- Drop-out catch for a motor starter that slides out of its cabinet like a drawer. It must stop the starter at 130 mm by itself, let go under a thumb, and not hinder pushing in.
- Datum: its pivot, an 8 mm shoulder on the starter's right side. The pawl runs 0.3 mm off that side.
- It works on the cabinet's fixed guide: a flange 1.5 mm thick, its top 14 mm below the pivot, its edge 2 mm out from the starter's side.
- At 130 mm of travel a gap in the flange spans 63 to 93 mm behind the pivot.
- The starter's floor lies 28.5 mm below the pivot. A lip on it, 8 mm out from the side, rises to 16.5 mm below the pivot.
- The starter's front is 90 mm ahead of the pivot; the thumb comes from there.
- Pull at the stop: up to 200 N.
- No spring wanted. Indoors; 1,200 a year.

Gravity does the work. The arm reaches 112 mm behind the pivot and only 48 mm ahead, so the hook rides on the flange and drops about 6 mm into the gap. Pressing the rounded tail down some 4 mm lifts it out. After a pull against the stop the hook's tip reaches about 2.6 mm under the flange and swings back only 1.2 mm as it rises, so the starter must first be eased in by 2 mm.

- The hook's face leans 3 mm forward over its 6 mm of depth. The flange pulls 14 mm below the pivot, which would lift a square hook out; the lean draws it down instead.
- Behind the hook the underside slopes up to a raised nose. Even with the starter out and the pawl fallen to the floor, the nose stays above the flange, so the pawl rides up as the starter goes in.
- It is 5 mm thick to reach about 3 mm over the flange. At 2 mm it would catch by only 0.3 mm.
- 200 N puts about 11 MPa in the 16 x 5 shank beside the hook: 200 x 9 / 213 + 200 / 80.

It is a flat laser-cut part, tumbled and zinc plated.

CAD program (CadQuery, mm):

```python
"""Catch pawl. About its pivot, +x to the rear. Its weight drops the raked hook into the guide's gap, a thumb on the tail lifts it, and going in it rides up its slope."""

import cadquery as cq

STAY_SLOT = 8.4
PAWL_UP = 14
PAWL_W = 16
PAWL_T = 5
PAWL_TAIL = 40
PAWL_HOOK = 64
PAWL_RAKE = 3
PAWL_NOSE = (112, 12)

half = PAWL_W / 2
pawl = (
    cq.Workplane("XY")
    .moveTo(-PAWL_TAIL, half)
    .threePointArc((-PAWL_TAIL - half, 0), (-PAWL_TAIL, -half))
    .lineTo(PAWL_HOOK + PAWL_RAKE, -half)
    .lineTo(PAWL_HOOK, -PAWL_UP)
    .lineTo(PAWL_HOOK + 5, -PAWL_UP)
    .lineTo(*PAWL_NOSE)
    .lineTo(PAWL_NOSE[0], PAWL_NOSE[1] + 3)
    .lineTo(PAWL_HOOK, half)
    .close()
    .moveTo(0, 0)
    .circle(STAY_SLOT / 2)
    .extrude(PAWL_T)
)

result = pawl
```
